The user's switch and sockets need a panel at the robot's tail. It also carries the rear skin's end screws. Datum: ground under the robot's middle, x aft, z up, mm.

- Fittings: a 16 button with a 20 bezel, two M12 sockets with 16 flanges, and a voltmeter with a 24 x 10 window and screws 33 apart.
- Skin: inner face x 137.5, M3 screws at y ±50, z 69. Its opening starts at z 89 and is 142 wide at the top.
- Deck: rear edge x 123, top z 110, with a 3 thick sponge strip on the edge that should be squeezed by a third.
- Chassis: wall outsides y ±67, with M3 screws through them at x 113, z 55 and 67. Its tail wall, outer face x 123, has slots 12.6 x 2.1 at y ±40, z 43.7 to 45.8.

Plugs are pushed and pulled daily. Drips run off the deck. 200 a year.

Water off the deck must run down the outside, so the panel is one sheet without a joint from deck to sill: 1.5 mm 5052, laser-cut, bent and powder-coated.

The face slopes at 62° from z 88 to 109. That makes 23.8 mm of face from 21 mm of height, room for the 20 mm bezel. Its top edge stops about 2 mm behind the deck, which squeezes the sponge by a third. All four fittings stand in one row.

Below, an upright leg lies against the skin and holds two clinched nuts for its screws. Two ears reach forward outside the chassis walls with 0.3 mm of play a side, and take the push of the plugs on four screws. A sill closes the gap behind the tail wall. Its two tapered tongues reach 6 mm further forward than the ears, so they find their slots first and guide the panel on.

CAD program (OpenSCAD, mm):

```openscad
// Rear panel.

$fn = 96;

SIDES = [-1, 1];
THIN = 1.52;
HEAVY = 3.04;
M3_LOOSE = 3.6;
CLINCH_HOLE = 4.2;
FIT_PLAY = 0.3;  // a side, where one sheet piece goes into another: 0.14 for powder, the rest for the bends
BODY = 281;
HALF = BODY / 2;
SHELL_IN = HALF - HEAVY;
RECESS_W = 142;
END_SCREW_Y = 50;
END_SCREW_Z = 69;
RELIEF_W = 2;
WALL_OUT = 67;
CHASSIS_X = [-137, 123];
SWIVEL_X = 81;
EAR_Z = [49.5, 72];
EAR_SCREW_DX = 32;
EAR_SCREW_Z = [55, 67];
PANEL_SLOPE = 62;
PANEL_KNEE_Z = 88;
PANEL_MID_Z = 99.5;
PANEL_TOP_Z = 109;
PANEL_W = RECESS_W - 1;
PANEL_FOOT_Z = EAR_Z[0];
PANEL_EAR_TOP = 81;
PANEL_EAR_X = 106;
PANEL_OUT = WALL_OUT + FIT_PLAY + THIN;
PANEL_SCREW_X = SWIVEL_X + EAR_SCREW_DX;  // its screws go on through the chassis walls
SILL_X = CHASSIS_X[1] + FIT_PLAY;
SILL_Z = 44;  // closes the gap behind the tail wall
// two tongues of the sill enter the tail wall before the ears meet the chassis
PILOT_X = 100;
PILOT_Y = 40;
PILOT_W = 12;
PILOT_TAPER = 5;
METER_Y = -38.5;
METER_L = 24;
METER_W = 10;
METER_SCREW_DY = 16.5;
BUTTON_Y = -7.5;
AUX_Y = 18;
JACK_Y = 43;
// M16 button, GX12 socket and M12 jack
BUTTON_D = 16;
AUX_D = 12;
JACK_D = 12;
PANEL_PLAY = 0.4;
PANEL_RUN = 1 / tan(PANEL_SLOPE);
neck = PANEL_OUT - 2 * THIN - RELIEF_W;
eps = 0.01;

function unit(v) = v / norm(v);

// The outline through corners [x, y] or [x, y, radius].
function rounded(corners) =
    let (n = len(corners), points = [for (c = corners) [c[0], c[1]]])
    [for (k = [0 : n - 1])
        let (here = points[k], r = len(corners[k]) < 3 ? 0 : corners[k][2])
        each r == 0 ? [here] :
            let (
                back = unit(points[(k + n - 1) % n] - here),
                on = unit(points[(k + 1) % n] - here),
                half = acos(back * on) / 2,
                inward = unit(back + on),
                centre = here + inward * r / sin(half),
                middle = atan2(-inward[1], -inward[0]),
                sweep = -sign(cross(back, on)) * (180 - 2 * half),
                steps = ceil($fn * abs(sweep) / 360)
            )
            [for (i = [0 : steps])
                let (a = middle + sweep * (i / steps - 0.5))
                centre + r * [cos(a), sin(a)]]
    ];

// The section of sheet t thick that lies to the left of a run of points,
// bent leftwards to an inside radius of t.
module bent(t, points) {
    last = len(points) - 1;
    ways = [for (k = [0 : last - 1]) unit(points[k + 1] - points[k])];
    near = [for (k = [0 : last])
        [points[k][0], points[k][1], k == 0 || k == last ? 0 : 2 * t]];
    far = [for (k = [last : -1 : 0])
        let (
            a = ways[max(k - 1, 0)],
            b = ways[min(k, last - 1)],
            across = [-a[1] - b[1], a[0] + b[0]] * t / (1 + a * b)
        )
        [points[k][0] + across[0], points[k][1] + across[1], k == 0 || k == last ? 0 : t]];
    polygon(rounded(concat(near, far)));
}

// The openings of the panel's sloping face, about its middle.
module panel_holes() {
    for (hole = [[BUTTON_Y, BUTTON_D], [AUX_Y, AUX_D], [JACK_Y, JACK_D]])
        translate([hole[0], 0])
            circle(d = hole[1] + PANEL_PLAY);
    translate([METER_Y, 0]) {
        square([METER_L + 2 * PANEL_PLAY, METER_W + 2 * PANEL_PLAY], center = true);
        for (s = SIDES)
            translate([s * METER_SCREW_DY, 0])
                circle(r = 1.2);
    }
}

// The sill's two tapered tongues, in plan.
module sill_pilots() {
    tip = PILOT_W / 4;
    wide = PILOT_W / 2;
    for (s = SIDES)
        translate([0, s * PILOT_Y])
            polygon(rounded([
                [SILL_X + 1, wide],
                [PILOT_X + PILOT_TAPER, wide],
                [PILOT_X, tip, 1],
                [PILOT_X, -tip, 1],
                [PILOT_X + PILOT_TAPER, -wide],
                [SILL_X + 1, -wide]
            ]));
}

difference() {
    union() {
        rotate([90, 0, 0])
            linear_extrude(PANEL_W, center = true)
                bent(THIN, [
                    [SHELL_IN, PANEL_EAR_TOP + RELIEF_W],
                    [SHELL_IN, PANEL_KNEE_Z],
                    [SHELL_IN - (PANEL_TOP_Z - PANEL_KNEE_Z) * PANEL_RUN, PANEL_TOP_Z]
                ]);

        // leg and ears
        translate([0, 0, PANEL_FOOT_Z])
            linear_extrude(PANEL_EAR_TOP - PANEL_FOOT_Z)
                bent(THIN, [
                    [PANEL_EAR_X, -PANEL_OUT],
                    [SHELL_IN, -PANEL_OUT],
                    [SHELL_IN, PANEL_OUT],
                    [PANEL_EAR_X, PANEL_OUT]
                ]);
        translate([SHELL_IN - THIN, -neck, PANEL_EAR_TOP - eps])
            cube([THIN, 2 * neck, RELIEF_W + 2 * eps]);

        // sill
        rotate([90, 0, 0])
            linear_extrude(2 * neck, center = true)
                bent(THIN, [
                    [SILL_X, SILL_Z],
                    [SHELL_IN, SILL_Z],
                    [SHELL_IN, PANEL_FOOT_Z + eps]
                ]);
        translate([0, 0, SILL_Z])
            linear_extrude(THIN)
                sill_pilots();
    }

    translate([SHELL_IN - (PANEL_MID_Z - PANEL_KNEE_Z) * PANEL_RUN, 0, PANEL_MID_Z])
        rotate([0, PANEL_SLOPE - 90, 0])
            rotate([90, 0, 90])
                linear_extrude(4 * THIN, center = true)
                    panel_holes();

    for (s = SIDES)
        translate([SHELL_IN - THIN - eps, s * END_SCREW_Y, END_SCREW_Z])
            rotate([0, 90, 0])
                cylinder(d = CLINCH_HOLE, h = THIN + 2 * eps);

    // each runs through both ears
    for (z = EAR_SCREW_Z)
        translate([PANEL_SCREW_X, 0, z])
            rotate([90, 0, 0])
                cylinder(d = M3_LOOSE, h = 2 * (PANEL_OUT + eps), center = true);
}
```
